One hand movement must switch all four poles of a circuit breaker, so this part joins their levers and gives the fingers a grip. The levers stand at 18 mm pitch and turn together through 80 degrees about one axis, from which all radii count. Each ends in a shoulder at 8.6 mm and a tenon from there to 12.1 mm, 5.6 mm wide and 2.4 mm thick. A barb on the tenon's lower face, 2.2 mm wide and 0.35 mm high, reaches from 9.7 to 10.7 mm. The case's cheeks stand 9.5 mm round the axis, except for gaps 12 mm wide at the levers. Other devices may touch the stack's sides, 72 mm apart, and a closed door is 24 mm in front of the axis. The hand may press with 40 N, 4,000 times, indoors at -5 to 40 °C. 200,000 a year are required.

A rigid bar over all four tenons is enough to make the poles move as one. It is moulded in polyamide, which can give a little as it snaps over the barbs. With 0.06 mm of play at the tenon, the 0.35 mm barb has to spread the channel by only about 0.3 mm.

The bar is 71 mm long, so it stays inside the 72 mm stack. Its body starts 10 mm from the axis and clears the cheeks by 0.5 mm. The barbs begin at 9.7 mm, though, so eyes in the body alone would be open at the back. Four tabs reach in to 8.65 mm between the cheeks and put 1 mm of plastic behind each eye.

A channel 2.46 mm high runs the full length and leaves skins of about 1.2 mm. Walls 1 mm thick at both sides of each tenon keep the bar from sliding along. The front tapers, and stepped ribs over the middle 25 mm give the fingers hold. They reach 15.3 mm from the axis, well short of the door.

The model, in FreeCAD:

```python
"""Handle bar. A channel that snaps over the four tenons, with its origin on the handles' axis."""

import FreeCAD as App
import Part
from FreeCAD import Vector

POLES = 4
PITCH = 18
TENON, TENON_HALF, TENON_X, BARB, EYE_W = (8.6, 12.1), 1.2, 2.8, (9.7, 10.7), 2.5
BAR_R, BAR_HALF, BAR_L, RIBBED = (10, 12.2, 15), 2.4, 71, 25


def block(x, y, z0, z1, length, width):
    """A box centred on x and y, from z0 to z1."""
    return Part.makeBox(length, width, z1 - z0, Vector(x - length / 2, y - width / 2, z0))


inner, waist, tip = BAR_R
poles = [(i - (POLES - 1) / 2) * PITCH for i in range(POLES)]

section = [(inner, -BAR_HALF), (waist, -BAR_HALF), (tip, -0.6), (tip, 0.6), (waist, BAR_HALF), (inner, BAR_HALF)]
points = [Vector(-BAR_L / 2, -r, z) for r, z in section]
part = Part.Face(Part.makePolygon(points + points[:1])).extrude(Vector(BAR_L, 0, 0))
part = part.makeFillet(0.8, [e for e in part.Edges
                             if e.BoundBox.XLength > BAR_L - 1 and e.CenterOfMass.y < -inner - 1])

# stepped grip ribs
ribs = []
for k in range(6):
    r0, r1 = waist - 1, waist + 0.5 * (k + 1) + 0.1
    half = BAR_HALF - 0.34 * k
    ribs.append(block(0, -(r0 + r1) / 2, -half, half, RIBBED, r1 - r0))
ribs = ribs[0].multiFuse(ribs[1:]).removeSplitter()
part = part.fuse(ribs).removeSplitter()

# tabs
tabs = []
for x in poles:
    outline = [(-3, -inner), (3, -inner), (1.8, -TENON[0] - 0.05), (-1.8, -TENON[0] - 0.05)]
    points = [Vector(x + u, v, -BAR_HALF) for u, v in outline]
    tabs.append(Part.Face(Part.makePolygon(points + points[:1])).extrude(Vector(0, 0, 2 * BAR_HALF)))
part = part.multiFuse(tabs).removeSplitter()

# channel, with a wall at each side of a tenon
half = TENON_HALF + 0.03
channel = block(0, -inner, -half, half, BAR_L, 2 * (TENON[1] - inner))
walls = [block(x + way * (TENON_X + 0.6), -inner, -half - 1, half + 1, 1, 6) for x in poles for way in (-1, 1)]
part = part.cut(channel.cut(Part.makeCompound(walls)))

# eyes for the barbs
eyes = [block(x, -sum(BARB) / 2, -BAR_HALF, 0, EYE_W, BARB[1] - BARB[0] + 0.1) for x in poles]
part = part.cut(Part.makeCompound(eyes)).removeSplitter()

result = part
Part.show(result)
```
